Marble blocks of up to 45 kN rest on four levelling feet of a rotary table, and each foot needs a replaceable cap so that steel neither chips nor stains the stone. The foot ends in a flat stainless plate, 100 mm across and 12 mm thick; a rough block may rest on only two feet, so one cap can carry 22.5 kN. It stands in water and slurry and is held down by the stone's weight alone; 80 are needed a year.

The cap must be softer than marble, must not rust and must not swell in water. Acetal meets all three, and at 80 a year it is turned from bar without a mould.

It is 168 mm across and 50 mm thick. With 22.5 kN on one cap, the pressure is about 1.1 MPa under the stone and 3.2 MPa over the steel plate, both low for acetal. The thickness spreads the load from the 100 mm plate to the wider top and leaves plenty to wear away.

A recess 100.6 mm wide and 6 mm deep drops over the plate and centres the cap. No screw is needed, so a worn cap lifts off by hand once the stone is gone. A 20 mm hole runs through the middle. All outside corners have 2 mm chamfers, so that the edge does not break when a block comes down askew.

CAD program (build123d, mm):

```python
"""Stone pad."""

import math
from collections import namedtuple
from build123d import *

PITCH = {3: 0.5, 4: 0.7, 5: 0.8, 6: 1, 8: 1.25, 10: 1.5, 12: 1.75, 16: 2, 20: 2.5, 24: 3}
PAD_D = 170
PAD_T = 50
Holes = namedtuple("Holes", "plane points d depth kind", defaults=("through",))  # through, blind, tap, tap through, tap fine, ream, ream through, counterbore, pointed
CENTRE = [(0, 0)]


def polar(r, angle, about=(0, 0)):
    return about[0] + r * math.cos(math.radians(angle)), about[1] + r * math.sin(math.radians(angle))


def drilled_depth(holes):
    return holes.depth + (3 * PITCH[holes.d] if holes.kind == "tap" else 0)


def chamfered(profile, size):
    """An anticlockwise profile of (radius, z) with its square outside corners broken."""
    out = []
    for a, b, c in zip(profile[-1:] + profile, profile, profile[1:] + profile[:1]):
        u, v = Vector(b) - Vector(a), Vector(c) - Vector(b)
        if size and b[0] > 0 and u.normalized().cross(v.normalized()).Z > 0.99 and min(u.length, v.length) > 2.2 * size:
            out += [tuple(Vector(b) - u.normalized() * size)[:2], tuple(Vector(b) + v.normalized() * size)[:2]]
        else:
            out.append(b)
    return out


def outline(points, plane=Plane.XY):
    """A polygon; a third figure at a corner is its radius."""
    if sum(a[0] * b[1] - a[1] * b[0] for a, b in zip(points, points[1:] + points[:1])) < 0:
        points = points[::-1]
    with BuildSketch(plane) as sketch:
        Polygon(*[p[:2] for p in points], align=None)
        for p in points:
            if len(p) > 2:
                fillet(sketch.vertices().sort_by_distance((p[0], p[1], 0))[0], p[2])
    return sketch.sketch


def pear(a, d_a, b, d_b, plane=Plane.XY):
    """Two circles on the x axis, a before b, and their tangents."""
    angle = 90 + math.degrees(math.asin((d_b - d_a) / 2 / (b - a)))
    with BuildSketch(plane) as sketch:
        with BuildLine():
            front = ThreePointArc(*[polar(d_b / 2, t, (b, 0)) for t in (-angle, 0, angle)])
            rear = ThreePointArc(*[polar(d_a / 2, t, (a, 0)) for t in (angle, 180, -angle)])
            Line(front @ 1, rear @ 0)
            Line(rear @ 1, front @ 0)
        make_face()
    return sketch.sketch


def turned(profile, plane=Plane.XY, lead=0, mode=Mode.ADD):
    section = Plane(plane.origin, x_dir=plane.x_dir, z_dir=-plane.y_dir)
    revolve(outline(chamfered(profile, lead) if lead else profile, section), Axis(plane.origin, plane.z_dir), mode=mode)


def disc(plane, d, height, points=CENTRE, bore=0, taper=0, mode=Mode.ADD):
    with BuildSketch(plane) as sketch:
        with Locations(*points):
            Circle(d / 2)
            if bore:
                Circle(bore / 2, mode=Mode.SUBTRACT)
    extrude(sketch.sketch, height, taper=taper, mode=mode)


def machine(features):
    """Cuts seats and holes. Threads are drawn at their major diameter."""
    for f in features:
        if isinstance(f, Holes) and (f.kind == "pointed" or f.kind == "ream" and f.d > 25):
            turned([(0, -f.depth - 0.3 * f.d), (f.d / 2, -f.depth), (f.d / 2, 1), (0, 1)], f.plane, mode=Mode.SUBTRACT)
        elif isinstance(f, Holes):
            disc(f.plane.offset(0.5), f.d, -f.depth - 0.5, f.points, mode=Mode.SUBTRACT)
            if f.kind == "tap":
                disc(f.plane, f.d - PITCH[f.d], -drilled_depth(f), f.points, mode=Mode.SUBTRACT)
        elif f.length:
            extrude(pear(-f.length / 2, f.d, f.length / 2, f.d, f.plane), f.height, dir=f.plane.z_dir, mode=Mode.SUBTRACT)
        elif f.lead:
            r = f.d / 2
            turned([(0, 0), (r, 0), (r, f.lead - 1), (r + 1.5, f.lead + 0.5), (0, f.lead + 0.5)], f.plane, mode=Mode.SUBTRACT)
        else:
            disc(f.plane, f.d, f.height, mode=Mode.SUBTRACT)


STEM_PLATE = (100, 12)
STONE_PAD = [(10, 6), (STEM_PLATE[0] / 2 + 0.3, 6), (STEM_PLATE[0] / 2 + 0.3, 0), (PAD_D / 2 - 1, 0), (PAD_D / 2 - 1, PAD_T), (10, PAD_T)]
profile = STONE_PAD
features = ()
lead = 2

with BuildPart() as part:
    turned(profile, lead=lead)
    machine(features)

result = part.part
```
